Three of the four branches in a gas cabinet leave a horizontal supply header through a tee.

- Header pieces are 12.7 outside and end 9 mm from the branch's axis on each side; the tubes among them have a 10.3 bore, and the two outermost pieces are solid ends.
- The branch fitting hangs straight down. It is 15 outside with a 4.6 bore, and its flat upper end lies 4.2 below the header's axis.
- All joints are permanent, helium tight, and made from outside.
- The pitch between branches must hold to 0.1 mm. A jig holds it during joining, and the pieces have to locate one another in the jig first.
- Gas: silane, ammonia, nitrogen or argon, to 10 bar, high purity.
- 900 a year.

All three joints are welds, so the tee's main work is to locate its neighbours in the jig while they are made. It is turned from 316L bar, 17 in diameter and 29 long; only the branch seat is milled. Then it is electropolished.

Each end has a socket 12.8 wide and 5.5 deep, whose floor stops the header piece at 9 mm from the centre. The wall round the socket is 2.1 mm, enough to carry a weld to a 1.2 mm tube. Between the sockets the bore is 10.2, almost flush with the tubes.

The branch seat is a round pocket, 15.1 mm in diameter, with its flat floor at 4.2 below the axis. It breaks into the bore and leaves an opening 5.8 wide, more than the branch's 4.6 bore, so no separate drilling is needed and nothing chokes the flow. The flat also sets the branch's height, and the pocket's wall centres the branch to 0.05 mm. By that play alone two neighbours can stand 0.1 mm off their pitch, and the tees can turn on the header, so the jig has to set both the pitch and the branches' direction.

The part in OpenSCAD (millimetres):

```openscad
// Header tee.

$fn = 96;

HEADER_SOCKET = 12.8;
DEEP_SOCKET = 5.5;
TEE_D = 17;
TEE_L = 29;
TEE_BORE = 10.2;
TEE_SEAT = 4.2;
BRANCH_SOCKET = 15.1;
TEE_STOP = TEE_L / 2 - DEEP_SOCKET;
CHAMFER = 0.5;
eps = 0.01;

module right() {
    rotate([0, 90, 0]) children();
}

// Cylinder about z, chamfered at both ends
module chamfered_cylinder(d, l, c) {
    rotate_extrude()
        polygon([
            [0, -l / 2],
            [d / 2 - c, -l / 2],
            [d / 2, -l / 2 + c],
            [d / 2, l / 2 - c],
            [d / 2 - c, l / 2],
            [0, l / 2]
        ]);
}

// Through bore with a socket at each end
module header_bore() {
    cylinder(d = TEE_BORE, h = TEE_L, center = true);
    for (side = [0, 1])
        mirror([0, 0, side])
            translate([0, 0, TEE_STOP])
                cylinder(d = HEADER_SOCKET, h = DEEP_SOCKET + eps);
}

module tee() {
    difference() {
        right() chamfered_cylinder(TEE_D, TEE_L, CHAMFER);
        right() header_bore();
        translate([0, 0, -TEE_SEAT - TEE_D])
            cylinder(d = BRANCH_SOCKET, h = TEE_D);
    }
}

tee();
```
